A position sensor on the back of a small motor counts turns with three tiny gears, and this part carries them and the circuit board. Datum: the motor's rear face and shaft axis.

The motor offers a 10 mm centring bore and two M2 threads at (±6, −4.5). The pinion on its shaft has a 6 mm hub, turns at up to 2,500 rpm and carries its teeth from 4.25 mm up. Two wheels turn on 2.45 mm steel journals at y = 7.4 and 15.8, with thrust faces at 4.05 mm. Each is kept by a clip 4.5 mm across and 0.5 mm thick, which slides on from the −x side, 1 to 1.6 mm above the datum.

The board's underside must lie at 9 mm. It is held by the M2 screws and gets pushed when its plug goes in near (0, 10). The sensor's lead, with its small plug, 5.4 × 1.4 mm end-on, passes down to the motor at (6.5, 18). A cover with 1.5 mm walls, 20 × 32.5 mm outside and from y = −9 to 23.5, stands on this part round the board. No lubrication; 600 a year.

The steel journals run dry, so the carrier itself should be the bearing: acetal, with 2.5 mm bores that leave 0.05 mm of play. It is milled, as 600 a year hardly repay a mould and the bores' spacing sets how the gears mesh.

A spigot of 10 mm, 2 mm long, centres the plate on the shaft, and a 7 mm hole clears the pinion's hub. The plate is 4 mm thick, just below the thrust faces. Pockets 1.6 mm deep underneath take the clips and run 5 mm further toward −x, so that a clip can slide on. Each journal keeps 2.4 mm of bearing.

Two posts, 4.4 mm across, rise to 9 mm round the screws. They hold the board near one end only, so two 2.5 mm rests, at (−7, 20) and (7, 11.5), support the rest of it against the push on its plug. A 3 × 7 mm slot passes the lead with its plug. The outline is 20 × 32.5 mm.

The model, in FreeCAD:

```python
"""Box carrier."""

import FreeCAD as App
import Part
from FreeCAD import Vector

SHORT_LEAD = 0.3  # lead-ins on short pilots
SLIP = 0.03  # off a spigot's diameter


def both(a, b):
    return [(-a, b), (a, b)]


BOX_X = 20
BOX_Y = (-9, 23.5)
WHEEL_MODULE = 0.4
WHEEL_TEETH = (18, 19, 23)
WHEEL_Y = (0, WHEEL_MODULE * sum(WHEEL_TEETH[:2]) / 2, WHEEL_MODULE * (sum(WHEEL_TEETH) + WHEEL_TEETH[1]) / 2)
CARRIER_FLOOR = 4
BOARD_Z = 9
CARRIER_SPIGOT, PINION_HOLE = (10, 2), 7
JOURNAL = 2.5
CLIP_POCKET = (5, 5, 1.6)
BOX_POSTS, BOX_WIRES, BOX_SLOT = both(6, -4.5), (6.5, 18), (3, 7)  # the slot passes the encoder's plug
BOX_RESTS = [(-7, 20), (7, 11.5)]
REST_D = 2.5


def cylinders(points, d, start, end):
    return [Part.makeCylinder(d / 2, end - start, Vector(x, y, start)) for x, y in points]


def spigot(d, start, end, lead):
    """A locating boss on z, with a lead-in at its tip."""
    way = 1 if end > start else -1
    r = (d - SLIP) / 2
    profile = [(0, start), (r, start), (r, end - way * lead), (r - lead, end), (0, end), (0, start)]
    section = Part.Face(Part.makePolygon([Vector(x, 0, z) for x, z in profile]))
    return section.revolve(Vector(0, 0, 0), Vector(0, 0, 1), 360)


def slot(middle, length, width, start, end, angle=0):
    r = width / 2
    a = length / 2 - r
    outline = Part.Wire([
        Part.LineSegment(Vector(-a, -r, 0), Vector(a, -r, 0)).toShape(),
        Part.Arc(Vector(a, -r, 0), Vector(a + r, 0, 0), Vector(a, r, 0)).toShape(),
        Part.LineSegment(Vector(a, r, 0), Vector(-a, r, 0)).toShape(),
        Part.Arc(Vector(-a, r, 0), Vector(-a - r, 0, 0), Vector(-a, -r, 0)).toShape(),
    ])
    shape = Part.Face(outline).extrude(Vector(0, 0, end - start))
    shape.Placement = App.Placement(Vector(middle[0], middle[1], start), App.Rotation(Vector(0, 0, 1), angle))
    return shape


def carrier_fits(part, posts, screw):
    """A spigot that centres the carrier on the shaft, the wheels' bearings, and the pockets for their clips."""
    d, length = CARRIER_SPIGOT
    width, slide, depth = CLIP_POCKET
    part = part.fuse(spigot(d, 0, -length, SHORT_LEAD)).removeSplitter()
    cuts = cylinders(posts, screw + 0.1, 0, BOARD_Z)
    cuts += cylinders([(0, 0)], PINION_HOLE, -length, CARRIER_FLOOR)
    for y in WHEEL_Y[1:]:
        cuts += cylinders([(0, y)], JOURNAL, 0, CARRIER_FLOOR)
        cuts.append(slot((-slide / 2, y), width + slide, width, -length, depth))
    for tool in cuts:
        part = part.cut(tool)
    return part


carrier = Part.makeBox(BOX_X, BOX_Y[1] - BOX_Y[0], CARRIER_FLOOR, Vector(-BOX_X / 2, BOX_Y[0], 0))
carrier = carrier.makeFillet(2, [e for e in carrier.Edges if e.BoundBox.ZLength > CARRIER_FLOOR / 2])
carrier = carrier.multiFuse(
    cylinders(BOX_POSTS, 4.4, CARRIER_FLOOR, BOARD_Z) + cylinders(BOX_RESTS, REST_D, CARRIER_FLOOR, BOARD_Z)
).removeSplitter()
carrier = carrier_fits(carrier, BOX_POSTS, 2)
carrier = carrier.cut(slot(BOX_WIRES, BOX_SLOT[1], BOX_SLOT[0], 0, CARRIER_FLOOR, 90))

result = carrier.removeSplitter()
Part.show(result)
```
